This shaft takes the torque of a gearbox's last planetary stage out to a belt pulley. Stations are in mm behind the gearbox's mounting face.
- Pulley: bore 22, from -55 to -5; key 6 x 6 x 40 with its middle at -31, 3.5 deep in the shaft; M8 retaining screw in the end.
- Two 6205 bearings, bore 25, at 3 to 18 and 39 to 54. The rear one's inner ring needs a stop behind it. Spacers fill the rest forward to -1, where a 25 x 1.2 shaft circlip closes the row.
- Four planet pins with 8.02 press ends, on a 25.6 radius, 90 degrees apart; their shoulders stop at 63.
- The sun, 27.2 across, reaches forward to 62.7 and turns at another speed.
- The bearing flange ends at 54; ring teeth of 75.2 bore begin at 62.
- Load: 85 N m peak, with 1,000 N across the key's middle.
- 1,000 a year.

I make shaft and pin carrier in one piece, so there is no joint that could slip at 85 N m. The price is turning a 66 mm disc and a 22 mm end from the same bar.

Counting only the 18.5 mm round below the keyway, the peak torque gives 68 MPa. The belt bends the 25 mm journal with 41.5 N m at the front bearing's middle, or 27 MPa. 42CrMo4 carries both easily and takes a ground journal well.

A 31 mm shoulder at 54 stops the rear bearing by its inner ring alone. The disc runs from 55 to 63, 1 mm clear of the flange. Its 66 mm diameter leaves 3.4 mm of metal outside the reamed 8 mm pin holes, and 4.6 mm to the ring's teeth. A recess of 30 x 1.5 mm keeps the sun's end free. The holes' mouths open to 8.6 mm, so the pins' shoulders seat flat.

The part in FreeCAD (millimetres):

```python
"""Output shaft. The shaft and the output stage's planet carrier in one."""

import math
import FreeCAD as App
import Part
from FreeCAD import Vector

TIGHT, BEARING_FIT = 0.02, 0.01  # keyways P9, needle bearing seats N6 and planet pins s6; journals k6 and fixed bearing seats M7
EDGE = 0.5
PITCH = {2.5: 0.45, 3: 0.5, 4: 0.7, 5: 0.8, 6: 1, 8: 1.25, 16: 1.5}
TAP_DRILL = {2.5: 2.05, 3: 2.5, 4: 3.3, 5: 4.2, 6: 5, 8: 6.8, 16: 14.5}
OUTPUT_BEARING = (25, 52, 15)
OUTPUT_CLIP = (23.9, 1.3, 1.2)
OUTPUT_KEY = (6, 6, 40, 3.5)
SHIM = (25, 35, 1)
MODULE = 0.8
OUTPUT_SUN_TEETH = 32
OUTPUT_PLANET_TEETH = 32
OUTPUT_PLANETS = 4
OUTPUT_PIN_R = MODULE * (OUTPUT_SUN_TEETH + OUTPUT_PLANET_TEETH) / 2
CARRIER_D = 66
OUTPUT_CARRIER_W = 8
SUN_RECESS_D = 30
SUN_RECESS = 1.5
PIN_SEAT_D = 8
OUTPUT_CARRIER_AT = 55
LIP_L = 3
SHAFT_D, SHAFT_L, SHAFT_OUT, KEY_FROM_END = 22, 50, 55, 4
CENTRE_THREAD, CENTRE_DEPTH, CENTRE_MOUTH, CENTRE_BORE, CENTRE_BORE_L = 8, 19, 12.5, 8.4, 6  # DIN 332 D M8
SHAFT_SHOULDER_D = 31
SPACER_L = 3
BEARING_SPAN = 36  # between the bearings' middles: 2150 N on the front one at the rated belt pull, for 20,000 hours
BEARING_GAP_AT = LIP_L + OUTPUT_BEARING[2]
BEARINGS_END = BEARING_GAP_AT + BEARING_SPAN
OUTPUT_CLIP_AT = LIP_L - SPACER_L - SHIM[2]  # where circlip and shim meet


def polar(r, angle):
    return r * math.cos(math.radians(angle)), r * math.sin(math.radians(angle))


def contour(*corners):
    """A turned contour from front to rear, as (diameter, z). A corner's third size is its chamfer."""
    path = [(0, corners[0][1]), *corners, (0, corners[-1][1])]
    points = []
    for before, corner, after in zip(path, path[1:], path[2:]):
        d, z = corner[:2]
        if len(corner) == 2:
            points.append((d, z))
            continue
        for other in (before, after):
            way = Vector((other[0] - d) / 2, other[1] - z, 0).normalize() * corner[2]
            points.append((d + 2 * way.x, z + way.y))
    return points


def turned(outside):
    """The solid within a turned contour."""
    section = [(0, outside[0][1]), *outside, (0, outside[-1][1])]
    points = [Vector(d / 2, 0, z) for d, z in section]
    face = Part.Face(Part.makePolygon(points + points[:1]))
    return face.revolve(Vector(0, 0, 0), Vector(0, 0, 1), 360)


def drilled_depth(thread, depth):
    return depth + 1.6 * PITCH[thread]


def keyway(key, shaft_d, z, tight=TIGHT):
    """The space of a keyway on top of a shaft, about its middle z."""
    r = (key[0] - tight) / 2
    y = shaft_d / 2 - key[3]
    z0, z1 = z - key[2] / 2, z + key[2] / 2
    slot = Part.Wire([
        Part.LineSegment(Vector(r, y, z0 + r), Vector(r, y, z1 - r)).toShape(),
        Part.Arc(Vector(r, y, z1 - r), Vector(0, y, z1), Vector(-r, y, z1 - r)).toShape(),
        Part.LineSegment(Vector(-r, y, z1 - r), Vector(-r, y, z0 + r)).toShape(),
        Part.Arc(Vector(-r, y, z0 + r), Vector(0, y, z0), Vector(r, y, z0 + r)).toShape(),
    ])
    return Part.Face(slot).extrude(Vector(0, key[1], 0))


PIN_MOUTH_D = PIN_SEAT_D + 0.6
OUTPUT_JOURNAL_D = OUTPUT_BEARING[0] + BEARING_FIT
OUTPUT_SHAFT_END = OUTPUT_CARRIER_AT + OUTPUT_CARRIER_W
OUTPUT_KEY_AT = KEY_FROM_END + OUTPUT_KEY[2] / 2 - SHAFT_OUT
OUTPUT_PINS = [polar(OUTPUT_PIN_R, 360 * k / OUTPUT_PLANETS) for k in range(OUTPUT_PLANETS)]
OUTPUT_SHAFT_OUTSIDE = contour((SHAFT_D, -SHAFT_OUT, EDGE), (SHAFT_D, SHAFT_L - SHAFT_OUT), (OUTPUT_JOURNAL_D, SHAFT_L - SHAFT_OUT, 0.3),
                               (OUTPUT_JOURNAL_D, OUTPUT_CLIP_AT - OUTPUT_CLIP[1]), (OUTPUT_CLIP[0], OUTPUT_CLIP_AT - OUTPUT_CLIP[1]),
                               (OUTPUT_CLIP[0], OUTPUT_CLIP_AT), (OUTPUT_JOURNAL_D, OUTPUT_CLIP_AT), (OUTPUT_JOURNAL_D, BEARINGS_END),
                               (SHAFT_SHOULDER_D, BEARINGS_END, 0.3), (SHAFT_SHOULDER_D, OUTPUT_CARRIER_AT, EDGE), (CARRIER_D, OUTPUT_CARRIER_AT, EDGE), (CARRIER_D, OUTPUT_SHAFT_END, EDGE))

shaft = turned(OUTPUT_SHAFT_OUTSIDE)

# threaded centre hole, with a 60 degree mouth
mouth_l = (CENTRE_MOUTH - CENTRE_BORE) / 2 / math.tan(math.radians(30))
centre = turned([
    (CENTRE_MOUTH, -SHAFT_OUT),
    (CENTRE_BORE, mouth_l - SHAFT_OUT),
    (CENTRE_BORE, CENTRE_BORE_L - SHAFT_OUT),
    (CENTRE_THREAD, CENTRE_BORE_L - SHAFT_OUT),
    (CENTRE_THREAD, CENTRE_DEPTH - SHAFT_OUT),
    (TAP_DRILL[CENTRE_THREAD], CENTRE_DEPTH - SHAFT_OUT),
    (TAP_DRILL[CENTRE_THREAD], drilled_depth(CENTRE_THREAD, CENTRE_DEPTH) - SHAFT_OUT),
])
shaft = shaft.cut(centre)

shaft = shaft.cut(keyway(OUTPUT_KEY, SHAFT_D, OUTPUT_KEY_AT))

# planet pin seats, with a 90 degree mouth
pin_seat = turned([
    (PIN_SEAT_D, OUTPUT_CARRIER_AT),
    (PIN_SEAT_D, OUTPUT_SHAFT_END - (PIN_MOUTH_D - PIN_SEAT_D) / 2),
    (PIN_MOUTH_D, OUTPUT_SHAFT_END),
])
for x, y in OUTPUT_PINS:
    shaft = shaft.cut(pin_seat.translated(Vector(x, y, 0)))

shaft = shaft.cut(Part.makeCylinder(SUN_RECESS_D / 2, SUN_RECESS, Vector(0, 0, OUTPUT_SHAFT_END - SUN_RECESS)))

result = shaft
Part.show(result)
```
